A 2 m screening drum runs on two hollow tyres, each a rolled band carried by two rings round the drum's shell. This part is one sixth of the ring on the side towards the screen. Measured from the drum's axis, the shell's outside is at 1,000 mm and the band's bore at 1,095.4 mm; the ring's outer face lies 10 mm inside the band's edge. Two rollers press up to 21 kN each on the band at every turn, 12 times a minute for 4,000 hours a year, and the two rings share that load. Once everything is welded, the space between the rings is closed. The shop has no lathe for this diameter. With two tyres to a machine, 240 are needed a year.

The load crosses the seam between ring and band millions of times a year, so a one-sided fillet with an open root is the wrong joint. The outer rim is bevelled at 45 degrees down to a 2 mm land, and the weld goes through. The 10 mm step to the band's edge leaves room for a capping fillet.

The arc is laser cut from 15 mm mild steel. A 60 degree piece nests on a sheet, where a full ring would need a plate 2.2 m square. Its radii are 1,000.1 and 1,095.3 mm, 0.1 mm clear of shell and band, so that clamping pulls the parts round before welding. A 12 mm hole lets hot air out of the box while it is welded shut.

The model, in CadQuery:

```python
"""Tyre back arc."""

import cadquery as cq

DRUM_R = 1000
SHELL_PLAY = 0.1
TYRE_R = 1120
TYRE_ARCS = 6
TYRE_PLATE, ARC_PLATE, TYRE_STOCK = 25, 15, 0.4  # as cut, and what is ground off the track and the thrust face
VENT_D = 12
ROOT_FACE = 2  # the arcs' rims are bevelled down to this land and welded through to the band, as the rollers' load passes there at every turn
TYRE_BORE_R = TYRE_R + TYRE_STOCK - TYRE_PLATE
ARC_R = TYRE_BORE_R - SHELL_PLAY


def tyre_arc(thickness):
    """Six are clamped round the shell, pull it round, and are welded to it and end to end. The band's weld fills the bevel, and ends in a 5 mm fillet."""
    inner = DRUM_R + SHELL_PLAY
    bevel = thickness - ROOT_FACE
    angle = 360 / TYRE_ARCS
    return (
        cq.Workplane("XZ")
        .polyline([
            (inner, 0),
            (ARC_R, 0),
            (ARC_R, ROOT_FACE),
            (ARC_R - bevel, thickness),
            (inner, thickness),
        ])
        .close()
        .revolve(angle, (0, 0, 0), (0, 1, 0))
        .rotate((0, 0, 0), (0, 0, 1), -angle / 2)
    )


result = (
    tyre_arc(ARC_PLATE)
    .faces(">Z")
    .workplane(origin=(0, 0, 0))
    .moveTo(TYRE_BORE_R - ARC_PLATE - 2 * VENT_D, 0)
    .hole(VENT_D)
)
```
